Above the film heater in a wipe warmer's cover lies a control board, and the heat should go down into the wipes, not up. This part also has to press three small sensors onto the heater.

Datum: the heater's upper face, at its centre. The heater is 144 x 98 mm, corners 28 mm, with an opening of 70.6 x 80.6 mm, corners 23.3 mm. The board's underside is 14.6 mm up, and loose leads need about 5 mm below it.

The sensors lie with their lead ends at x ±54 and extend outward: a fuse at (54, 16), 6.5 x 6 x 2.7 mm; a thermistor at (54, −16), 6 x 3.5 x 1.5 mm; a thermostat at (−54, 16), 15 x 5.4 x 2.4 mm. All three are glued to the heater. Their leads run inward and then up. The heater's solder tabs are at (46, 11.5) and (50, 11.5). The heater runs at 50 °C; after a fault, a fuse opens at 85 °C. Plan on 60,000 a year.

Soft closed-cell foam under a stiff facing insulates and presses on the sensors in one piece. It has an adhesive back and is cut on a steel-rule die, so it is one flat thickness with no pockets.

I make it 8 mm thick: 7 mm of foam and a facing of 1 mm polycarbonate, bonded on before the die cuts both. Over the heater's 82 cm² that loses about 0.04 x 0.0082 / 0.007 x 20 K = 0.9 W of the 10 W upward, and it leaves 6.6 mm for the leads below the board.

Nothing bears on the part from above, so bare foam would not squash over the sensors: it would rise over them, by up to 2.7 mm at the fuse, and leave as little as 3.9 mm there for the leads. The facing spreads the sensors' push over the foam round them, which is stuck down. I choose a foam that takes 25 kPa to squash by a third. Between window and edge the facing is a strip 18 mm wide; as a beam on springs it rises by about 2 N x 0.06 /mm / (2 x 0.19 N/mm²) = 0.3 mm. So the foam squashes by 2.4 mm at the fuse, 2.1 mm at the thermostat and about 1.4 mm at the thermistor, and presses them on with about 1 N, 1.8 N and 0.3 N. Over the fuse 6.3 mm is left for the leads.

These 3 N pull on 77 cm² of adhesive, 0.4 kPa on average but more beside the sensors, so it is an acrylic one that holds at 85 °C, pressed down well round them. Foam slackens with heat and years. The sensors' own glue must therefore hold them too, and must be a kind that still holds at the fuse's 85 °C, since a sensor that lifts reacts too late.

Outline and opening match the heater's. Beside the opening the webs are 8.7 mm wide, just more than the thickness, so they cut cleanly.

Three windows of 10 x 14 mm, centred at x ±49, begin at the sensors' lead ends. The leads rise through them, and the one by the fuse also clears the solder tabs.

The model, in CadQuery:

```python
"""Insulation."""

import cadquery as cq

WELL = (56, 66, 16)
COLLAR = 3.3
HEATER = (144, 98, 28)
FOAM_T = 8  # 7 of foam and, on top, a stiff facing of 1
FOAM_WINDOW = (10, 14, 3)
LEADS_X = 54
LEADS_Y = 16
FUSE_AT, BEAD_AT, THERMOSTAT_AT = (1, 1), (1, -1), (-1, 1)  # their quarters of the heater
WINDOWS = [(x * (LEADS_X - FOAM_WINDOW[0] / 2), y * LEADS_Y) for x, y in (FUSE_AT, BEAD_AT, THERMOSTAT_AT)]


def grown(size, by):
    return size[0] + 2 * by, size[1] + 2 * by, size[2] + by


def rounded_block(length, width, radius):
    return (
        cq.Workplane("XY")
        .box(length, width, FOAM_T, centered=(True, True, False))
        .edges("|Z")
        .fillet(radius)
    )


HEATER_HOLE = grown(WELL, COLLAR + 4)

# Keeps the heat from the board and presses fuse, thermostat and thermistor onto the heater; windows for their leads
part = rounded_block(*HEATER).cut(rounded_block(*HEATER_HOLE))
for x, y in WINDOWS:
    part = part.cut(rounded_block(*FOAM_WINDOW).translate((x, y, 0)))

result = part
```
